- The base of a robot hand's palm: three finger modules sit on it, and tubes below tie it to the aircraft.
- Datum: palm centre, z = 0 at the modules' undersides.
- Modules have flat undersides, 40 mm long in x and 16 wide, between round ends. Two have their fingers toward −x, at y = ±20.5; one toward +x, at y = 0.
- Each has a lug underneath, 8 wide and 2 deep, over the last 9 mm at its finger end. A tendon runs straight down there, 15 mm from the centre. The finger's round end turns there too, on an axis 20 mm from the centre, and comes down level with the underside.
- Each also has two 1.7 mm pilot holes underneath, 7 mm from the centre toward its finger and 3.5 mm the other way.
- Below: two round tubes, 10 mm across, at (14, ±23), and two 7 mm square stays at (−6.5, ±33.5) with M3 threads in their ends. All are cut to suit.
- Load: 270 N along z in a static test, half of it on the single finger.

Three modules side by side need 57 × 40 mm, so the mount is a 3 mm plate of that size, with two ears reaching out to the stays. M3 screws go down through the ears.

Each module's lug drops into a notch 8.3 mm wide, which locates it and leaves the way open for its tendon. Two M2 screws from below hold each module. If the single finger bears half the test load, it pulls on its module with 135 N, and off the screws' middle, so their hold is to be tested.

The round tubes are glued into sockets 14 mm across. They enter by 7 mm and stop on 5 mm of solid material, so a push from the tubes goes straight into the plate.

A single piece with upright sockets on a flat plate suits printing. It is made in solid PLA on its upper face, which gives the modules a flat seat and needs no support under the sockets.

The part in CadQuery (millimetres):

```python
"""Palm mount. Here z = 0 is the height of the finger joints' axes, 7 mm above the modules' undersides: the plate's upper face is at z = -7."""

import cadquery as cq

SLIP = 0.15                         # on each side of what goes into a printed socket
M2_CLEAR = 2.2
M3_CLEAR = 3.3
LEAD_IN = 0.4
PITCH = 40
LINK_R = 7
CORE_Z = 4
CHEEK_Z = 8
LUG_LENGTH = 9
PALM_MOUNTS = (16.5, 27)
FINGER_Y = 20.5
FINGERS = ((-1, -FINGER_Y), (1, 0), (-1, FINGER_Y))             # side of the palm (the sign of x), and y
PALM_W = 2 * (FINGER_Y + CHEEK_Z)
CAGE_T = 3
CAGE_TOP = -LINK_R
COLUMN_D = 10
COLUMN_X = 14
COLUMN_Y = 23
COLUMN_TOP = -12
COLUMN_SOCKET_D, COLUMN_SOCKET_H = 14, 9
STAY_W, STAY_X, STAY_Y = 7, -6.5, 33.5


def block(x, y, z):
    """A box between two values on each axis."""
    size = (abs(pair[1] - pair[0]) for pair in (x, y, z))
    return cq.Workplane("XY").box(*size).translate(tuple(sum(pair) / 2 for pair in (x, y, z)))


COLUMNS = [(COLUMN_X, side * COLUMN_Y) for side in (1, -1)]
STAYS = [(STAY_X, side * STAY_Y) for side in (1, -1)]
MOUNT_SCREWS = [(side * (x - PITCH / 2), y) for side, y in FINGERS for x in PALM_MOUNTS]


def stay_ears():
    return (
        cq.Workplane("XY", origin=(STAY_X, 0, underside))
        .slot2D(2 * STAY_Y + STAY_W + 1, STAY_W + 1, 90)
        .extrude(CAGE_T)
    )


underside = CAGE_TOP - CAGE_T
mouth = underside - COLUMN_SOCKET_H
column_plane = cq.Workplane("XY", origin=(0, 0, mouth)).pushPoints(COLUMNS)

mount = (
    cq.Workplane("XY", origin=(0, 0, underside))
    .rect(PITCH, PALM_W)
    .extrude(CAGE_T)
    .edges("|Z")
    .fillet(2)
    .union(stay_ears())
    .union(column_plane.circle(COLUMN_SOCKET_D / 2).extrude(CAGE_TOP - mouth))
    .cut(column_plane.circle(COLUMN_D / 2 + SLIP).extrude(COLUMN_TOP - mouth))
)
mount = mount.faces("<Z").edges(cq.selectors.RadiusNthSelector(0)).chamfer(LEAD_IN)

for side, y in FINGERS:     # a notch for each module's lug, then room for its finger's round end to turn
    mount = mount.cut(
        block((side * (PITCH / 2 - LUG_LENGTH - SLIP), side * PITCH), (y - CORE_Z - SLIP, y + CORE_Z + SLIP), (underside, 0))
    ).cut(
        block((side * (PITCH / 2 - 4), side * PITCH), (y - CHEEK_Z - 1, y + CHEEK_Z + 1), (underside, 0))
    )

mount = (
    mount.faces(">Z").workplane(origin=(0, 0, CAGE_TOP))
    .pushPoints(MOUNT_SCREWS)
    .hole(M2_CLEAR)
    .faces(">Z").workplane(origin=(0, 0, CAGE_TOP))
    .pushPoints(STAYS)
    .hole(M3_CLEAR)
)

result = mount
```
